Carry a robot's driven wheel and bring it up to 415 N m at 86 rpm, with 2.9 kN upward in the wheel's plane and 2.35 kN sideways at the ground, 315 mm below. Along the axis from the hull's outer face: the wheel's plane at 128; a gearbox bore with involute spline 32 x 30 x 1 from -52 to -7; a lock nut M40 x 1.5 from -5 to 17; taper bearings of 40 mm bore at 17 to 36 and 91 to 110; a seal for 50 mm at 113 to 121; a hub from 124 to 174, with a 40 mm bore, then a 38 x 36 x 1 spline, held by a 10 mm washer and an M24 x 1.5 castle nut with a 5 mm split pin. A cap ends the space at 203; mud and water reach the seal, and 400 a year are needed.

The shaft sees torque and rotating bending, so I take 42CrMo4 and turn it in two chuckings, with diameters falling from the 50 mm seal land toward both ends. Every part then slides on from its own side.

The land is also the shoulder for the outer bearing and the hub. It is induction hardened under the seal lip. Bearing seats are ground, and nickel plating resists water.

Both splines are hobbed, with run-out necks behind them. At the gearbox neck, 28.8 mm, peak torque gives 88 MPa. If all the wheel's bending, 0.80 kN m, reached the 34.8 mm neck at the hub, it would see about 195 MPa; the fillets there have 1.5 mm radius.

The gearbox spline is cut with 0.1 mm play, so the gearbox can centre on its own seat. The hub spline has 0.04, since it reverses under load. The M24 end stops at 202, with its pin hole at 196.

The part in FreeCAD (millimetres):

```python
"""Wheel shaft."""

import math
import FreeCAD as App
import Part
from FreeCAD import Vector

WHEEL_FACE = 174
HUB_BEARING = (40, 68, 19, 14.5)  # ISO 355 32008: bore, outside, width, cup
CUP_BACKS = (36, 91)
SEAL_LAND = 50
LAND_Z, HUB_Z = CUP_BACKS[1] + HUB_BEARING[2], 124
SHAFT_Z, SHAFT_THREAD_Z, HUB_SEAT_Z, TIP_D = (-48, 202), (-2, 19), 138, 24
TIP_Z = WHEEL_FACE - 1
SPLINE_MODULE, SPLINE_ANGLE, RUN_OUTS = 1, 20, (14, 11)  # JIS D 2001, centred on the flanks, which bear under 50 MPa at the peak torque
STUB_SPLINE, HUB_SPLINE = (32, 30, 0.1, SHAFT_Z[0], SHAFT_THREAD_Z[0] - RUN_OUTS[0]), (38, 36, 0.04, HUB_SEAT_Z + RUN_OUTS[1], TIP_Z)
SHOULDER_ROOT = 0.8
NECK_ROOT = 1.5
CASTLE_NUT, SPLIT_PIN = (9, 15, 34, 5.5), 5  # DIN 937: hexagon, height, crown, slot
HUB_WASHER = (25, 47, 10)
SPLIT_PIN_Z = WHEEL_FACE + HUB_WASHER[2] + sum(CASTLE_NUT[:2]) / 2
SEAM_ANGLE = 65.5  # in a tooth gap of both splines
X, Z = Vector(1, 0, 0), Vector(0, 0, 1)


def turned(profile):
    """A body of revolution about z from its corners (diameter, z)."""
    points = [Vector(d / 2, 0, z) for d, z in profile]
    face = Part.Face(Part.makePolygon(points + points[:1]))
    return face.revolve(Vector(0, 0, 0), Z, 360).rotated(Vector(0, 0, 0), Z, SEAM_ANGLE)


def spline_sizes(size, teeth, *_):
    """Tip and root diameter of the shaft, and its profile shift in modules."""
    return size - 0.2 * SPLINE_MODULE, size - 2.9 * SPLINE_MODULE, (size / SPLINE_MODULE - teeth - 0.4) / 2  # a gear hob cuts the root a quarter module deeper than the standard asks


def spline_outline(spline):
    """The section of a splined shaft; the first tooth is on the x axis."""
    (size, teeth, play, *_), (tip, root, shift) = spline, spline_sizes(*spline)
    pitch, pressure = SPLINE_MODULE * teeth, math.radians(SPLINE_ANGLE)
    involute = lambda d: math.tan(a := math.acos(pitch * math.cos(pressure) / d)) - a
    half = lambda d: (SPLINE_MODULE * (math.pi / 2 + 2 * shift * math.tan(pressure)) - play) / pitch + involute(pitch) - involute(d)
    flank = [root, (root + tip) / 2, tip]
    tooth = [*[(d, -half(d)) for d in flank], (tip, 0), *[(d, half(d)) for d in flank[::-1]], (root, math.pi / teeth)]
    points = [Vector(d / 2 * math.cos(a + 2 * math.pi * k / teeth), d / 2 * math.sin(a + 2 * math.pi * k / teeth), 0) for k in range(teeth) for d, a in tooth]
    return Part.Face(Part.Wire([Part.Arc(points[k - 2], points[k - 1], points[k]).toShape() for k in range(0, len(points), 2)]))


def wheel_shaft_necks():
    """The hob's run-out behind each spline, from the teeth to the shoulder."""
    necks = []
    for spline, start, shoulder in ((STUB_SPLINE, STUB_SPLINE[4], SHAFT_THREAD_Z[0]), (HUB_SPLINE, HUB_SPLINE[3], HUB_SEAT_Z)):
        tip, root, _ = spline_sizes(*spline)
        neck = round(root - 0.3, 1)
        necks.append([(tip, start - math.copysign(2, shoulder - start)), (neck, start), (neck, shoulder)])
    return necks


def wheel_shaft_profile():
    """From the gearbox end: stub, ring nut thread M40 x 1.5, bearing seats, seal land, hub seat, hub spline, thread M24 x 1.5."""
    (start, end), seat, (inner, outer) = SHAFT_Z, HUB_BEARING[0], wheel_shaft_necks()
    hub, stub, nose = seat - 0.02, inner[0][0], outer[0][0]
    return {
        "stub": [(stub - 2, start), (stub, start + 1)], "inner neck": inner, "thread": [(seat - 2, SHAFT_THREAD_Z[0]), (seat, SHAFT_THREAD_Z[0] + 1)],
        "land": [(seat, LAND_Z), (SEAL_LAND - 2, LAND_Z), (SEAL_LAND, LAND_Z + 2), (SEAL_LAND, HUB_Z)],
        "hub seat": [(hub, HUB_Z), (hub, HUB_SEAT_Z - 0.5), (hub - 1, HUB_SEAT_Z)], "outer neck": outer[::-1],
        "tip": [(nose, TIP_Z - 1), (nose - 2, TIP_Z), (TIP_D, TIP_Z), (TIP_D, end - 1), (TIP_D - 2, end)],
    }


part = turned([(0, SHAFT_Z[0]), *[corner for corners in wheel_shaft_profile().values() for corner in corners], (0, SHAFT_Z[1])])
for shoulders, radius in (((LAND_Z, HUB_Z, TIP_Z), SHOULDER_ROOT), ((SHAFT_THREAD_Z[0], HUB_SEAT_Z), NECK_ROOT)):
    circles = [e for e in part.Edges if isinstance(e.Curve, Part.Circle)]
    roots = [min((e for e in circles if abs(e.Vertexes[0].Z - z) < 0.1 and abs(e.CenterOfMass.z - z) < 0.1), key=lambda e: e.Curve.Radius) for z in shoulders]
    part = part.makeFillet(radius, roots)
for spline in (STUB_SPLINE, HUB_SPLINE):
    size, _, _, start, end = spline
    teeth = spline_outline(spline).extrude(Z * (end - start))
    gaps = Part.makeCylinder(size / 2 + 1, end - start).cut(teeth)
    part = part.cut(gaps.translated(Z * start))
part = part.cut(Part.makeCylinder(SPLIT_PIN / 2, 2 * TIP_D, Vector(-TIP_D, 0, SPLIT_PIN_Z), X))

result = part
Part.show(result)
```
